Behind the screen of a warehouse vehicle's control head lie cables and button bodies, and this cover closes the head's open back. Heights count from the mast's top, on which the head stands. The head's plastic shell is 145.7 mm wide at the back and reaches 231.7 mm up; its rear edge lies 2 mm in front of the mast's rear face, with which the cover should end flush. Four bosses with M5 threads end level with the shell's edge, at ±44 mm, 11 mm up, and at ±24 mm, 177 mm up. It carries no load but a hand's push, and comes off for service. Quantity: 400 a year, indoors.

With the shell's edge 2 mm short of the mast's rear face, a flat 2 mm sheet closes the back and ends flush, with no bend or rim. A moulded lid would need a tool for 400 parts a year; this one is only laser cut.

I use 5052 aluminium. It weighs under 0.2 kg at the top of a tall mast, and at 2 mm it is stiff enough between four screws for a hand's push.

The sheet is 145 mm wide and 231.2 mm high. It starts 0.3 mm above the mast and stays just inside the shell's sides and roof, so no edge stands out to catch a sleeve. The corners are rounded 2 mm. The four holes are 5.5 mm for M5 screws, which lets the plate be centred by eye. People touch this edge, and the part is small enough to be tumbled, so that is how its edges are broken.

CAD program (CadQuery, mm):

```python
"""Head back, drawn flat: y is the height over the floor, with the mast's top at 989, and z = 0 is the outer face."""

import cadquery as cq

CLEAR = {3: 3.4, 4: 4.5, 5: 5.5, 6: 6.6, 8: 9}
MAST_BACK = -320
MAST_TOP = 989
HEAD_TOP = 1220
HEAD_BACK = -322
HEAD_BOSSES = [(24, 1166), (-24, 1166), (44, 1000), (-44, 1000)]

bottom = MAST_TOP + 0.3
top = HEAD_TOP + 0.5

result = (
    cq.Workplane("XY")
    .center(0, (bottom + top) / 2)
    .rect(145, top - bottom)
    .extrude(MAST_BACK - HEAD_BACK)
    .edges("|Z")
    .fillet(2)
    .cut(
        cq.Workplane("XY")
        .pushPoints(HEAD_BOSSES)
        .circle(CLEAR[5] / 2)
        .extrude(MAST_BACK - HEAD_BACK)
    )
)
```
